One of two blades that saw side by side in an electric knife; 100,000 a year.

- Datum: x from the plane between the blades, y from the body's nose (rearward positive), z from the worktop. Mid-stroke.
- The other blade works on the far side of x 0, in opposition.
- Carrier pocket: 0.96 wide at x 3.5, y 12.5 to 70, z 21.5 to 35.6; from y 56 its floor is at z 26.9. It is reached through a nose slot 3 wide.
- Latch: a 0.6 thick spring bar, y 40.8 to 43, pushing up from below; unbent top z 23.5. It must hold 20 N of pull, and give way on insertion.
- The blade must not latch edge up.
- Finger grip: two Ø2.5 studs at y -28.6, z 25.5 and 33.5, distance ±0.11.
- Tip rivet: Ø2.5 tail at y -215.5, z 32.
- Food to 150 wide; 25 N up on the edge at y -150.
- Hot washing, food contact.

The pocket asks for 0.8 mm strip. Stainless 420 can be blanked soft, bent, then hardened to hold an edge and stand washing.

- The blade runs 0.05 mm from the middle plane; a 35° offset ahead of the studs takes the tang out to x 3.5.
- 36 ground scallops, 5.3 mm apart, give 191 mm of teeth.
- Bending is worst where the tang enters the pocket: 25 x 162.5 / (0.8 x 13.9²/6) = 158 MPa, low for hardened steel.
- A notch 3.4 mm long takes the latch bar. Its rear flank is square, so a pull can't cam the bar out; a relief keeps the corner's radius off the bar.
- Behind the hook the underside slants up to a raised tongue. The slant presses the bar down on the way in, and edge up the tongue meets the pocket's raised floor.
- The tang ends 0.3 mm short of the pocket, for scatter.
- One stud hole is round, the other a 3.1 mm slot for the studs' scatter.

The model, in FreeCAD:

```python
"""Left blade, which carries the rivet. Drawn lying flat from the brief's origin: the model's x is the brief's y, its y the brief's z, its z the brief's x."""

import math
import FreeCAD as App
import Part
from FreeCAD import Vector

BLADE_T, BLADE_GAP, BLADE_TIP, BLADE_BACK, BLADE_EDGE = 0.8, 0.05, -252, 40, 21.6
TOOTH_PITCH, TOOTH_DEPTH, SCALLOPS, HEEL_Y, BEVEL = 5.3, 1.4, 36, -50.5, 18
NECK_Y, NECK_TOP, SHOULDER_Y = -41, 37.6, -18
JOG_Y, JOG_ANGLE, JOG_R = -37, 35, 1.6  # offset from blade to tang, under the grip
TANG_X, TANG_TOP = 3.5, 35.5
POCKET_END, END_PLAY = 70, 0.3  # the play behind a latched tang takes up the scatter of blade, latch and carrier
TANG_END = POCKET_END - END_PLAY
TONGUE_Y, TONGUE_Z = 55, 27  # the tang ends in a raised tongue, so that it goes home edge down only
HOOK_Y, HOOK_DEPTH, HOOK_L, NOTCH_L = 43, 1.5, 2.5, 3.4  # the latch presses on the notch's roof and pulls on the hook's square flank
RELIEF_L, RELIEF_H = 1.2, 1  # keeps the notch's round corner clear of the latch
RIVET_Y, RIVET_Z = -215.5, 32
RIVET_HOLE_D = 2.7
STUDS = [(-28.6, 25.5), (-28.6, 33.5)]
STUD_HOLE_D = 2.7
STUD_SLOT_L = 3.1  # the lower stud places the grip; the upper one stands in a slot, which takes up the scatter of their distance


def tan(degrees):
    return math.tan(math.radians(degrees))


def prism(points, direction):
    return Part.Face(Part.makePolygon(points + points[:1])).extrude(direction)


def stud_slot(x, y, height):
    r = STUD_HOLE_D / 2
    s = STUD_SLOT_L / 2 - r
    a, b = Vector(x + r, y - s, 0), Vector(x + r, y + s, 0)
    c, d = Vector(x - r, y + s, 0), Vector(x - r, y - s, 0)
    wire = Part.Wire([
        Part.LineSegment(a, b).toShape(),
        Part.Arc(b, Vector(x, y + s + r, 0), c).toShape(),
        Part.LineSegment(c, d).toShape(),
        Part.Arc(d, Vector(x, y - s - r, 0), a).toShape(),
    ])
    return Part.Face(wire).extrude(Vector(0, 0, height))


def blade_outline(height):
    front, relief, roof = HOOK_Y - NOTCH_L, HOOK_Y - RELIEF_L, BLADE_EDGE + HOOK_DEPTH
    notch = [(front, BLADE_EDGE), (front, roof), (relief, roof), (relief, roof + RELIEF_H), (HOOK_Y, roof + RELIEF_H), (HOOK_Y, BLADE_EDGE)]
    points = [
        (BLADE_TIP, BLADE_EDGE), *notch, (HOOK_Y + HOOK_L, BLADE_EDGE),
        (TONGUE_Y, TONGUE_Z), (TANG_END - 3, TONGUE_Z), (TANG_END, TONGUE_Z + 1.5), (TANG_END, TANG_TOP - 3), (TANG_END - 5, TANG_TOP),
        (SHOULDER_Y + 3, TANG_TOP), (SHOULDER_Y, NECK_TOP), (NECK_Y + 2, NECK_TOP), (NECK_Y, BLADE_BACK), (BLADE_TIP, BLADE_BACK),
    ]
    outline = prism([Vector(x, y, 0) for x, y in points], Vector(0, 0, height))

    def corners(test):
        return [e for e in outline.Edges if e.BoundBox.ZLength > height / 2 and test(e.CenterOfMass)]

    outline = outline.makeFillet(10, corners(lambda p: p.x < BLADE_TIP + 1 and p.y < BLADE_EDGE + 1))
    outline = outline.makeFillet(7, corners(lambda p: p.x < BLADE_TIP + 1 and p.y > BLADE_BACK - 1))
    outline = outline.makeFillet(0.4, corners(lambda p: p.x > NECK_Y - 1))
    return outline.cut([
        Part.makeCylinder(STUD_HOLE_D / 2, height, Vector(*STUDS[0], 0)),
        stud_slot(*STUDS[1], height),
        Part.makeCylinder(RIVET_HOLE_D / 2, height, Vector(RIVET_Y, RIVET_Z, 0)),
    ])


JOG = TANG_X - BLADE_T / 2 - BLADE_GAP
SCALLOP_R = (TOOTH_PITCH ** 2 / 4 + TOOTH_DEPTH ** 2) / (2 * TOOTH_DEPTH)
SCALLOP_CENTRES = [(HEEL_Y - (k + 0.5) * TOOTH_PITCH, BLADE_EDGE + 0.2 + TOOTH_DEPTH - SCALLOP_R) for k in range(SCALLOPS)]

# bent strip, with the corners of its lower and upper side at the jog
jog_end = JOG_Y + JOG / tan(JOG_ANGLE)
shift = BLADE_T / 2 * tan(JOG_ANGLE / 2)
low = [(JOG_Y + shift, BLADE_GAP), (jog_end + shift, TANG_X - BLADE_T / 2)]
high = [(JOG_Y - shift, BLADE_GAP + BLADE_T), (jog_end - shift, TANG_X + BLADE_T / 2)]
width = 50


def bends(shape, corners):
    middles = [Vector(x, width / 2, z) for x, z in corners]
    return [e for e in shape.Edges if any(e.CenterOfMass.distanceToPoint(m) < 0.01 for m in middles)]


profile = [
    (BLADE_TIP - 2, BLADE_GAP), *low, (TANG_END + 2, TANG_X - BLADE_T / 2),
    (TANG_END + 2, TANG_X + BLADE_T / 2), high[1], high[0], (BLADE_TIP - 2, BLADE_GAP + BLADE_T),
]
strip = prism([Vector(x, 0, z) for x, z in profile], Vector(0, width, 0))
strip = strip.makeFillet(JOG_R, bends(strip, [high[0], low[1]]))
strip = strip.makeFillet(JOG_R + BLADE_T, bends(strip, [low[0], high[1]]))

# ground scallops
cone = Part.makeCone(SCALLOP_R, SCALLOP_R + BLADE_T / tan(BEVEL), BLADE_T)
cone.rotate(Vector(0, 0, 0), Vector(0, 0, 1), -90)
scallops = [cone.translated(Vector(x, y, BLADE_GAP)) for x, y in SCALLOP_CENTRES]

result = strip.common(blade_outline(10)).cut(scallops)
Part.show(result)
```
